This part keeps the needle in the needle bar of a bag sewing machine, and the operator must be able to change the needle with one key.

The datum is the bar's lower end. The bar is 7.96 mm in diameter. The needle's 3 mm shank goes 12 mm up into it and bottoms there, so the bar takes the piercing force and your part only resists the drag on the way out. The shank has a flat 1.1 mm from its axis. A 4.1 mm hole through one wall of the bar, 4 mm above the end, opens onto that flat. At the top of each stroke the bar's end rises into a 16 mm bore, with room for 8.5 mm of height above the end. It makes 1,200 strokes a minute. Build 300 a year.

The bar's wall is only 2.5 mm thick, too little for a thread that is undone at every needle change. So I put the thread in a ring round the bar. It is turned from C45, blackened, 15 mm outside and 8 mm high, and reamed 8 mm to slide on the bar. That leaves 0.5 mm all round in the 16 mm bore at the top of the stroke.

One M4 × 6 set screw sits at mid-height, 4 mm up, in line with the bar's hole. It passes through the wall and bears on the needle's flat. This holds the needle, sets which way it faces and fixes the ring to the bar, all with one key. The ring gives the screw about 3 mm of thread, a little over four turns. With its tip on the flat, the screw's outer end lies 0.4 mm below the ring's surface, so nothing sticks out to catch thread.

The part in OpenSCAD (millimetres):

```openscad
// Needle holder.

$fn = 96;

NEEDLE_BAR = 8;
HOLDER = 15;
HEIGHT = 8;
CHAMFER = 0.5;
SCREW = 4;

r = HOLDER / 2;
eps = 0.01;

module holder() {
    difference() {
        rotate_extrude()
            polygon([
                [0, 0],
                [r - CHAMFER, 0],
                [r, CHAMFER],
                [r, HEIGHT - CHAMFER],
                [r - CHAMFER, HEIGHT],
                [0, HEIGHT]
            ]);
        translate([0, 0, -eps])
            cylinder(h = HEIGHT + 2 * eps, d = NEEDLE_BAR);
    }
}

// Its screw passes through the bar's wall and bears on the needle's flat
module screw_hole() {
    translate([0, 0, HEIGHT / 2])
        rotate([0, 90, 0])
            cylinder(h = r + 0.5, d = SCREW);
}

difference() {
    holder();
    screw_hole();
}
```
